Inside the turning frame of a twin-cylinder crusher, two DN19 hoses bring oil: one to close the jaws, one to open them. This part shares each between an upper and a lower cylinder, through four DN10 hoses. Ports are G3/4 for the feeds and G3/8 for the cylinders, all facing the carrier. Hose nuts are 32 and 22 mm across flats, and the G3/4 adapters stand 28 mm out.

It is screwed to a 12 mm cross plate from behind, with two M12 screws 38 mm above and below the tool's axis. The frame's cheeks stand 150 mm apart. The only way in is sideways, through a 104 x 104 mm window in one cheek, with adapters fitted. Pressure is 200 bar. Up to 120 l/min comes in, and up to 168 l/min flows back through the closing side as the jaws open. We build 200 a year.

Two circuits have to cross in one block without meeting, so I put their cross drillings at two levels, 32 and 50 mm below the port face. With 12 mm drillings, 6 mm of steel stays between them.

In each circuit one drilling comes from an end face, past the inlet, to the centre. A second runs diagonally through the centre and joins the two outlets. The 38 mm corner chamfers let the diagonal drill enter square. Four G3/8 plugs close the entries.

The block is 140 x 100 x 62 mm. With its adapters and plugs it is 90 mm deep and 101 high, so it just passes the window. Over its plugs it measures 148, just inside the cheeks. It is milled from C45, since nothing is welded to it, and zinc-plated.

At 168 l/min the 12 mm ways run at 24.7 m/s. Each velocity head costs about 2.7 bar, which I accept for so short a path.

CAD program (build123d, mm):

```python
"""Splitter. Shares the oil of each of the two feed hoses between the cylinders; it stands far forward, so that their hoses bend gently.

The origin lies on the tool's axis, in the face that meets the cross plate; Z runs along that axis toward the carrier, and Y is up.
"""

from math import acos, hypot, radians, sin, tan
from build123d import *

G38, G12, G34 = 16.66, 20.96, 26.44  # pipe threads G3/8, G1/2 and G3/4 to ISO 228
PITCH = {6: 1, 8: 1.25, 10: 1.5, 12: 1.75, 14: 2, 16: 2, G38: 1.337, G12: 1.814, G34: 1.814}
TAP_DRILL = {6: 5, 8: 6.8, 10: 8.5, 12: 10.2, 14: 12, 16: 14, G38: 15.25, G12: 19, G34: 24.5}
DRILL_POINT = 140
RUN_OUT = 2  # pitches of drilled hole under a thread
PORT_THREAD = 17  # depth of the thread in an oil port
SPLITTER_SIZE, SPLITTER_CORNER = (140, 100, 62), 38
SPLITTER_OUTLET, SPLITTER_INLET = 18, 52  # ports, from the axis
SPLITTER_WAY, SPLITTER_CLOSE_DEEP, SPLITTER_OPEN_DEEP, PLUG_THREAD = 12, 32, 50, 15  # the two circuits' drillings
SPLITTER_SCREW, SPLITTER_THREAD, SPLITTER_SCREWS = 12, 21, [(0, 38), (0, -38)]


def path(corners, closed=True):
    """The lines and arcs through corners (x, y) or (x, y, radius)."""
    points, runs = [Vector(c[0], c[1]) for c in corners], []
    for k, (corner, p) in enumerate(zip(corners, points)):
        if len(corner) < 3:
            runs.append([p])
            continue
        back, ahead = (points[k - 1] - p).normalized(), (points[(k + 1) % len(points)] - p).normalized()
        half = acos(back.dot(ahead)) / 2
        reach = corner[2] / tan(half)
        runs.append([p + back * reach, p + (back + ahead).normalized() * corner[2] * (1 / sin(half) - 1), p + ahead * reach])
    edges = []
    for run, following in zip(runs, runs[1:] + [runs[0] if closed else None]):
        if len(run) == 3:
            edges.append(Edge.make_three_point_arc(*run))
        if following and (following[0] - run[-1]).length > 1e-6:
            edges.append(Edge.make_line(run[-1], following[0]))
    return edges


def outline(corners):
    """The face inside the corners, looking up."""
    face = Face(Wire(path(corners)))
    return face if face.normal_at().Z > 0 else -face


def turned(profile):
    """The half section of a turned piece, from its corners (diameter, z) or (diameter, z, radius)."""
    return Plane.XZ * outline([(d / 2, *rest) for d, *rest in profile])


def point_of(d):
    return d / 2 / tan(radians(DRILL_POINT / 2))


def drilled(d, depth):
    """The room of a drilled hole, from z = 0 down."""
    return Solid.revolve(turned([(0, 0), (d, 0), (d, -depth), (0, -depth - point_of(d))]), 360, Axis.Z)


def drill_depth(d, thread):
    return thread + RUN_OUT * PITCH[d]


def tapped(d, thread, depth=None, core=None):
    """The room of a blind tapped hole, from z = 0 down."""
    depth, core = depth or drill_depth(d, thread), core or TAP_DRILL[d]
    return Solid.revolve(turned([(0, 0), (d, 0), (d, -thread), (core, -thread), (core, -depth), (0, -depth - point_of(core))]), 360, Axis.Z)


def facing(origin, way):
    return Plane(origin=origin, z_dir=way).location


CLOSE_PORTS = [(-SPLITTER_INLET, 0), (-SPLITTER_OUTLET, SPLITTER_OUTLET), (SPLITTER_OUTLET, -SPLITTER_OUTLET)]
OPEN_PORTS = [(-x, y) for x, y in CLOSE_PORTS]
CIRCUITS = [(CLOSE_PORTS, SPLITTER_CLOSE_DEEP, -1), (OPEN_PORTS, SPLITTER_OPEN_DEEP, 1)]
CORNER_MIDDLE = (SPLITTER_SIZE[0] / 2 + SPLITTER_SIZE[1] / 2 - SPLITTER_CORNER) / 2
SPLITTER_PLUGS = [(facing((x, y, SPLITTER_SIZE[2] - deep), (x, y, 0)), hypot(x, y) + beyond) for _, deep, side in CIRCUITS  # with the length of each drilling
                  for x, y, beyond in ((side * SPLITTER_SIZE[0] / 2, 0, 0), (-side * CORNER_MIDDLE, -CORNER_MIDDLE, hypot(SPLITTER_OUTLET, SPLITTER_OUTLET)))]


def splitter_blank():
    with BuildSketch() as blank:
        Rectangle(*SPLITTER_SIZE[:2])
        chamfer(blank.vertices(), SPLITTER_CORNER)
    return blank.sketch


height = SPLITTER_SIZE[2]
with BuildPart() as block:
    extrude(splitter_blank(), amount=height)
    for ports, deep, _ in CIRCUITS:
        for port, size in zip(ports, (G34, G38, G38)):
            with Locations((*port, height)):
                add(tapped(size, PORT_THREAD), mode=Mode.SUBTRACT)
                add(drilled(SPLITTER_WAY, deep + SPLITTER_WAY / 2), mode=Mode.SUBTRACT)
    for plug, length in SPLITTER_PLUGS:
        with Locations(plug):
            add(tapped(G38, PLUG_THREAD), mode=Mode.SUBTRACT)
            add(drilled(SPLITTER_WAY, length), mode=Mode.SUBTRACT)
    with Locations([facing(hole, (0, 0, -1)) for hole in SPLITTER_SCREWS]):
        add(tapped(SPLITTER_SCREW, SPLITTER_THREAD), mode=Mode.SUBTRACT)

result = block.part
```
